- Joins a robot's forearm tube to the cast port at either end of it.
- Datum: z = 0 is the port's mouth, with +z toward the tube. The port's socket is Ø66 H8, with its floor at z = -8.5.
- Eight radial M3 screws come in at z = -4.5, the first 22.5° from a notch. A 3 mm pin at z = -3.5 must engage the notch.
- A rubber lip at Ø73.7 to 74.3 needs a flat face at z = +1.
- The aluminium tube is Ø73 outside. It starts at z = 14 and is bored Ø67.5 H8 for 29 mm. A 3 mm cross pin sits at z = 28, 90° round from the notch.
- A cable bundle passes through the middle.
- Bending: up to 200 N m.
- Outside limit: Ø76. 100 a year.

The piece is a stepped ring with a spigot at each end, so I turn it from 6061-T6 tube.

The tube end is bonded. A plug Ø67.4 and 28 long leaves a 0.05 mm glue film all round. In bending the film's peak shear is 200,000 / (π × 33.7² × 28) = 2 MPa, low for a toughened epoxy. The cross pin only sets the angle while the glue cures. The plug's wall is 3 mm, and its stress is 200,000 / 9,360 = 21 MPa.

The port end is Ø65.9 and bored only Ø50, so the M3 threads get 8 mm of metal. They need it: in bending the worst screw takes about 4 × 200 / (8 × 0.066) = 1,500 N across its shank.

Between the two, a bead of Ø75.5 gives the rubber lip its face, then tapers down to the tube's diameter. Inside, a cone joins the two bores, so the cables meet no square step between them. The end faces still stand as ledges in the tube and the port; their inner edges are chamfered 0.5 mm and 1 mm.

The part in build123d (millimetres):

```python
"""Forearm end."""

import functools
import math
from types import SimpleNamespace
from build123d import *

JOINT_GAP = 1  # between the port's mouth and the face across from it, on which the rubber lip seals
SEAM_SLANT = 15
BOARD = 1.6
LEAD_IN = 0.5
SPIGOT = 0.1
BAND_STRETCH = 0.022
READ_GAP = 1.4  # from the encoder rings to the board: 0.9 of reader chip and 0.5 of air, set with a gauge on the standoffs
PIN_D = 3
PIN_DEEP = 5
PIN_Z = -3.5
LUG_DEEP = 5


class JointSize(SimpleNamespace):
    __hash__ = object.__hash__


def joint_size(**sizes):
    """A joint module. Its axis is z, with the cap at +z and the output at -z; the side port looks along +x. The levels follow from the stack."""
    j = JointSize(**sizes)
    j.output_z = -j.front - JOINT_GAP
    j.flange_z = -j.front + j.nose
    j.casing_z = j.flange_z + j.flange
    j.ledge_z = j.casing_z + j.casing_flange
    j.spline_z = j.casing_z + j.spline
    j.cam_z = j.spline_z - 1 - j.cam
    j.tip_z = j.cam_z - 2.4 * j.clip
    j.cup_z = j.cam_z - 4 * j.clip
    j.bearing_z = j.spline_z + j.seal + 1.5
    j.stack_z = j.bearing_z + j.bearing + 3.5
    j.wall_z = j.stack_z + j.stack + j.winding + 2
    j.rear_z = j.wall_z + j.bearing + 3
    j.steady_z = j.rear_z - j.steady
    j.hub_z = j.rear_z + j.brake + 0.5
    j.board_z = j.rear_z + j.post
    j.ring_z = j.board_z - READ_GAP
    j.shaft_z = j.ring_z - j.ring - 1
    j.nut_z = j.output_z - j.web
    j.cap_z = j.board_z + BOARD + j.cap_post
    j.plug_z = j.board_z + BOARD + j.plug
    j.gap_r = (j.board_d + j.d - 2 * j.wall) / 4
    j.neck_d = j.branch_d - 2 * j.band
    j.band_bore = round((1 - BAND_STRETCH) * j.neck_d, 1)
    j.end_d = j.seat_d - 2 * j.flat
    j.stem_d = j.tube_d + 1
    j.steady_race = j.steady_bore + 0.4 * (j.steady_d - j.steady_bore)
    j.mouth_d = j.d - 2 * j.wall
    j.mouth_z = round(j.seam - j.d / 2 * math.tan(math.radians(SEAM_SLANT)) - LUG_DEEP - 1)
    return j


SMALL = joint_size(
    name="Small", d=78, branch_d=76, blend=5, front=45.5, port=56, neck=9, band=1.5, seam=31, top=62, cap_edge=9,
    wall=3.5, socket_d=66, socket=8.5, throat_d=58, ledge=7, port_m=3, port_hole=3.4, port_screws=8, port_screw=10,
    nose_d=56, nose=4, flange_d=70, flange=16.5, spline_d=52, spline=3, teeth_d=43, cam=7, circle=64, m=3, screws=8, screw=25, dowel=(3, 8),
    output_d=45, output_circle=34, output_m=4, output_screws=6, output_screw=12, pilot_d=21, web=4, dish_d=50,
    casing_d=57, casing_flange=2.5, plate=4,
    shaft_d=17, bearing_d=26, bearing=5, race_d=19.9, seal_d=23, seal=3, seat_d=16, flat=0.7, clip=1, groove_d=15.2, bore=11.5,  # DIN 471 groove
    stator_d=50, stack=14, winding=4, gap_d=35, rotor_bore=26, lead_r=21.8, lead_hole=4.2,
    brake_d=39, brake=10, brake_circle=33, brake_m=2.5, brake_screw=12,
    steady_bore=8, steady_d=12, steady=3.5,  # bearing MR128
    tube_d=10, tube_pitch=0.75, tube_bore=6.35, shank_d=9, tube_flats=8, nut=(18, 4), ring=2, motor_ring_d=44, output_ring_d=29,
    readers={"motor": ("iC-MU200", 32, 2, 18.5), "output": ("iC-MU", 32, 1.28, 11.25)},
    post_r=25.5, post=20, cap_post=15, board_d=62, board_hole=11, plug=10,
    plugs={"J1": (24, -3, 90), "J2": (-24, -3, 270), "J3": (0, 25.5, 0), "J4": (-11, -23, 0)})
FORE_TUBE_D = 73.025
FORE_END = 14
FORE_PLUG = 28
FORE_SEAT_D = 67.5
PITCH = {2.5: 0.45, 3: 0.5, 4: 0.7, 5: 0.8, 6: 1, 8: 1.25, 10: 1.5, 20: 1.5}


def ring_of(circle, count, z=0, start=0):
    return [Rot(0, 0, start + 360 * k / count) * Pos(circle / 2, 0, z) for k in range(count)]


def radial(d, count, z, start=0):
    """Places on a cylinder, with their z outward."""
    return [place * Rot(0, 90, 0) for place in ring_of(d, count, z, start)]


def half_section(*points):
    """The face to revolve, from corners (diameter, z); a third number chamfers that corner."""
    spots, outline = [Vector(p[0] / 2, p[1]) for p in points], []
    for k, p in enumerate(points):
        neighbours = (spots[k - 1], spots[(k + 1) % len(spots)])
        outline += [spots[k] + (n - spots[k]).normalized() * p[2] for n in neighbours] if len(p) > 2 else [spots[k]]
    with BuildSketch(Plane.XZ) as sketch:
        with BuildLine():
            Polyline(*outline, close=True)
        make_face()
    return sketch.sketch


def holes(places, d, depth, tap=False, blind=False, ream=False, sink=0, counterbore=None, pitch=None):
    """Like holes, each down the -z of its place. A blind thread is drilled three pitches deeper."""
    return SimpleNamespace(places=places, d=d, depth=depth, tap=tap, blind=blind, ream=ream, sink=sink, counterbore=counterbore, pitch=pitch or PITCH.get(d))


def hole_shape(h, above=0.2):
    mouth = [(h.d, above)]
    if h.sink:
        mouth = [(h.sink + 2 * above, above), (h.d, (h.d - h.sink) / 2)]
    if h.counterbore:
        mouth = [(h.counterbore[0], above), (h.counterbore[0], -h.counterbore[1]), (h.d, -h.counterbore[1])]
    foot = [(h.d, -h.depth)]
    if h.tap and h.blind:
        foot += [(h.d - h.pitch, -h.depth), (h.d - h.pitch, -h.depth - 3 * h.pitch)]
    return Solid.revolve(half_section((0, above), *mouth, *foot, (0, foot[-1][1])).face(), 360, Axis.Z)


def drill(patterns):
    """Cuts hole patterns from the part that is being built."""
    for h in patterns:
        shape = hole_shape(h)
        with Locations(*h.places):
            add(shape, mode=Mode.SUBTRACT)


def turned(*points, drilled=()):
    with BuildPart() as piece:
        revolve(half_section(*points), Axis.Z)
        drill(drilled)
    return piece.part


def port_places(j, d):
    """The radial screws' places on diameter d; the port's face is z = 0, and it opens toward +z."""
    return radial(d, j.port_screws, -j.neck / 2, 180 / j.port_screws)


def pin_place(j):
    return radial(j.socket_d, 1, PIN_Z)[0]


def pin_hole(j, port=Pos()):
    return holes([port * pin_place(j)], PIN_D, PIN_DEEP, ream=True, blind=True)


def forearm_pin(d, z=FORE_END + FORE_PLUG / 2):
    """The pins that clock both ends while their glue cures lie in one line, under the forearm."""
    return radial(d, 1, z, 90)[0]


def forearm_end_holes():
    return [holes(port_places(SMALL, SMALL.socket_d), SMALL.port_m, (SMALL.socket_d - SMALL.dish_d) / 2 + 0.5, tap=True), pin_hole(SMALL), holes([forearm_pin(FORE_SEAT_D)], PIN_D, 3.5, ream=True)]


@functools.cache
def make_forearm_end():
    d, plug, bead = SMALL.socket_d - SPIGOT, FORE_SEAT_D - SPIGOT, SMALL.branch_d - 0.5
    return turned((SMALL.dish_d, -SMALL.socket, 1), (d, -SMALL.socket, LEAD_IN), (d, JOINT_GAP), (bead, JOINT_GAP), (bead, JOINT_GAP + 1), (FORE_TUBE_D, JOINT_GAP + 3), (FORE_TUBE_D, FORE_END),
                  (plug, FORE_END), (plug, FORE_END + FORE_PLUG, LEAD_IN), (plug - 6, FORE_END + FORE_PLUG, LEAD_IN), (plug - 6, 6), (SMALL.dish_d, 0), drilled=forearm_end_holes())


result = make_forearm_end()
```
